- Upper end of the right shank strut on a worn leg frame. It forms the moving half of the knee hinge.
- Datum: the knee axis, at the middle of the fork's slot.
- Fork above: slot 12.1 mm wide, with a bush flange 1 mm thick and 20 mm across on each side.
- Pin: ground steel, 11.97 mm, js5 (±0.004), must be fast in this part. Only its press fit keeps it in.
- Straight stop: a fork lip 0.3 mm above the axis, ahead of it. A rubber plug 4 mm across and 3 long should touch first, 19 mm ahead.
- Bent stop: the rear edge of the fork's roof, 22 mm above the axis and 13 behind it, at 120 degrees.
- Shank tube: 14 mm square inside, its axis 9 mm outwards and 11 ahead, its upper end 100 mm below the datum. A 3 mm pin crosses it sideways, 14 mm below that end.
- A lid lies on the inner face, 5 mm inwards. Its two M3 screws stand 12.5 mm ahead of the datum, 76 and 93 below it.
- Sideways bending just below the hinge: 28 N m at each step, 49 N m standing under the greatest load.
- Outdoors. 200 a year.

Between the bush flanges 10.1 mm is left, so the tongue is 10 mm thick. That thickness has to carry the sideways bending. Below the hinge it is 25 mm wide, W = 418 mm³: 49 N m gives 117 MPa, and each step 67. 7075 has room for that and for fatigue, and milling from plate suits the offset shape.

The eye has a radius of 16 round a reamed 11.95 mm bore, so the pin sits with 0.02 mm of press. The bore is held to JS6 (±0.0055) about that size, which leaves 0.01 to 0.03 mm; an H7 bore could leave none.

The tube's axis lies 9 mm further out. At 86 mm below the axis the part steps outwards, with a 3 mm fillet in the corner that every stride stretches. A 13.8 mm square spigot, 28 long and cross-drilled for a 3 mm pin, enters the tube.

In front, a shoulder level with the axis has a pocket 2.7 deep, so the rubber plug stands 0.3 proud. The flat rear edge, 12.5 mm behind the axis, meets the fork's roof at 120 degrees. Two M3 threads hold the lid.

The model, in FreeCAD:

```python
"""Right knee tongue."""

import FreeCAD as App
import Part
from FreeCAD import Vector
from math import acos, atan2, cos, hypot, pi, radians, sin, sqrt, tan

PITCH = {3: 0.5, 4: 0.7, 5: 0.8, 6: 1}  # ISO metric coarse
PLAY, PRESS = 0.03, 0.02  # a pin in its bush, and in the eye that it is pressed into
KNEE_AT = (198, -11, 482)
ANKLE_AT = (207, 0, 93)
KNEE_BEND = 120
PIN_D = 12
PIN_SEAT = PIN_D - PLAY - PRESS
SPIGOT, SPIGOT_L = 13.8, 28
FORK_ROOF = 22
FORK_BODY = -7.2
TONGUE_T, TONGUE_R, TONGUE_SHOULDER, TONGUE_CRANK, TONGUE_END = 10, 16, -24, -86, -100
CRANK_FILLET = 3  # where the tongue steps out to its spigot, on the side that every stride stretches
KNEE_PAD = (4, 3)
KNEE_PAD_Y = 19
KNEE_GAP = 0.3
TONGUE_SCREWS = [(12.5, -76), (12.5, -93)]
FRONT = 11.5
REAR = -24
X, Y, Z = Vector(1, 0, 0), Vector(0, 1, 0), Vector(0, 0, 1)


def sind(a):
    return sin(radians(a))


def cosd(a):
    return cos(radians(a))


def path(corners, across, up):
    """Edges along corners (u, v) or (u, v, radius)."""
    points = [across * c[0] + up * c[1] for c in corners]
    edges, start = [], points[0]
    for i in range(1, len(points)):
        p = points[i]
        if len(corners[i]) > 2:
            radius = corners[i][2]
            back = (points[i - 1] - p).normalize()
            ahead = (points[i + 1] - p).normalize()
            half = back.getAngle(ahead) / 2
            inward = (back + ahead).normalize()
            reach = radius / tan(half)
            a, b = p + back * reach, p + ahead * reach
            middle = p + inward * (radius / sin(half) - radius)
            edges += [Part.LineSegment(start, a).toShape(), Part.Arc(a, middle, b).toShape()]
            start = b
        else:
            edges.append(Part.LineSegment(start, p).toShape())
            start = p
    return edges


def block(xs, ys, zs):
    return Part.makeBox(*(abs(b - a) for a, b in (xs, ys, zs)), Vector(min(xs), min(ys), min(zs)))


def drilled(at, along, d, depth, kind="drill", sink=0):
    """What a hole takes away. Below a thread the drill goes on."""
    r = d / 2
    mouth = [(sink / 2, 0.5), (sink / 2, 0), (r, r - sink / 2)] if sink else [(r, 0.5)]
    if kind == "tap":
        core, end = r - PITCH[d] / 2, depth + 3 * PITCH[d]
        floor = [(core, -depth), (core, -end), (0, -end - 0.6 * core)]
    else:
        floor = [(0, -depth - (0.6 * r if kind == "drill" else 0))]
    corners = [(0, 0.5), *mouth, (r, -depth), *floor, (0, 0.5)]
    profile = Part.Face(Part.makePolygon([Vector(u, 0, v) for u, v in corners]))
    tool = profile.revolve(Vector(0, 0, 0), Z, 360)
    tool.Placement = App.Placement(Vector(*at), App.Rotation(Z, along * -1))
    return tool


SHANK_X = ANKLE_AT[0] - KNEE_AT[0]
ROD_Y = -KNEE_AT[1]
KNEE_REAR, KNEE_FRONT = REAR + ROD_Y, FRONT + ROD_Y
SPIGOT_Y = (ROD_Y - SPIGOT / 2, ROD_Y + SPIGOT / 2)
TONGUE_REAR = FORK_ROOF * sind(KNEE_BEND) - KNEE_REAR * cosd(KNEE_BEND)  # this edge meets the fork's roof when the knee is fully bent
TONGUE_EDGE_HOLES = [((0, KNEE_PAD_Y, 0), Z * -1, KNEE_PAD[0] + 0.2, KNEE_PAD[1] - KNEE_GAP, "flat")]
TONGUE_HOLES = [((-TONGUE_T / 2, 0, 0), X, PIN_SEAT, TONGUE_T + 1, "ream", PIN_D + 0.4),
                ((SHANK_X + SPIGOT / 2, ROD_Y, TONGUE_END - SPIGOT_L / 2), X * -1, 3, SPIGOT + 1),
                *[((-TONGUE_T / 2, y, z), X, 3, TONGUE_T + 1.5, "tap", 3.4) for y, z in TONGUE_SCREWS]]


def tongue_side():
    """The tongue's side view, in the YZ plane."""
    end, nose = TONGUE_END - SPIGOT_L, KNEE_FRONT - 0.5

    # Fillet between the round head and the rear edge
    rear_r = 4
    rear_y = -TONGUE_REAR - rear_r
    rear = Vector(0, rear_y, -sqrt((TONGUE_R + rear_r) ** 2 - rear_y ** 2))
    on_head = rear * (TONGUE_R / (TONGUE_R + rear_r))
    on_edge = rear + Y * rear_r
    rear_mid = rear + ((on_head - rear).normalize() + Y).normalize() * rear_r

    # Rounded notch in the front of the head
    notch_y, notch_r = TONGUE_R - 2.5, 3.5
    notch = Vector(0, notch_y + notch_r, notch_r)
    away = hypot(notch.y, notch.z)
    angle = atan2(notch.z, notch.y) - acos((TONGUE_R ** 2 + away ** 2 - notch_r ** 2) / (2 * away * TONGUE_R))
    lip = Vector(0, TONGUE_R * cos(angle), TONGUE_R * sin(angle))
    lip_mid = Vector(0, TONGUE_R * cos(angle / 2), TONGUE_R * sin(angle / 2))
    notch_mid = notch - Vector(0, cos(pi / 4), sin(pi / 4)) * notch_r
    notch_end = Vector(0, notch_y, notch_r)
    notch_top = Vector(0, notch_y, sqrt(TONGUE_R ** 2 - notch_y ** 2))

    edges = path([(on_edge.y, on_edge.z), (-TONGUE_REAR, TONGUE_SHOULDER), (FORK_BODY, TONGUE_SHOULDER, 3.5),
                  (FORK_BODY, TONGUE_CRANK + 2, 6), (SPIGOT_Y[0], TONGUE_END + 3, 6), (SPIGOT_Y[0], end, 1.5),
                  (SPIGOT_Y[1], end, 1.5), (SPIGOT_Y[1], TONGUE_SHOULDER, 3.5), (nose, TONGUE_SHOULDER), (nose, 0),
                  (TONGUE_R, 0)], Y, Z)
    edges += [Part.Arc(Vector(0, TONGUE_R, 0), lip_mid, lip).toShape(),
              Part.Arc(lip, notch_mid, notch_end).toShape(),
              Part.LineSegment(notch_end, notch_top).toShape(),
              Part.Arc(notch_top, Vector(0, 0, TONGUE_R), on_head).toShape(),
              Part.Arc(on_head, rear_mid, on_edge).toShape()]
    return Part.Face(Part.Wire(edges))


def make_right_knee_tongue():
    end = TONGUE_END - SPIGOT_L
    side = tongue_side().translated(Vector(-TONGUE_T / 2, 0, 0))
    tongue = side.extrude(X * (SHANK_X + SPIGOT / 2 + TONGUE_T / 2))
    crank = Part.Face(Part.Wire(path([(TONGUE_T / 2, 30), (TONGUE_T / 2, TONGUE_CRANK, CRANK_FILLET),
                                      (30, TONGUE_CRANK), (30, 30), (TONGUE_T / 2, 30)], X, Z)))
    tongue = tongue.cut(crank.translated(Vector(0, -30, 0)).extrude(Y * 60))
    tongue = tongue.cut(block((-30, SHANK_X - SPIGOT / 2), (-30, 30), (end, TONGUE_END)))
    for hole in TONGUE_HOLES + TONGUE_EDGE_HOLES:
        tongue = tongue.cut(drilled(*hole))
    return tongue.removeSplitter()


result = make_right_knee_tongue()
Part.show(result)
```
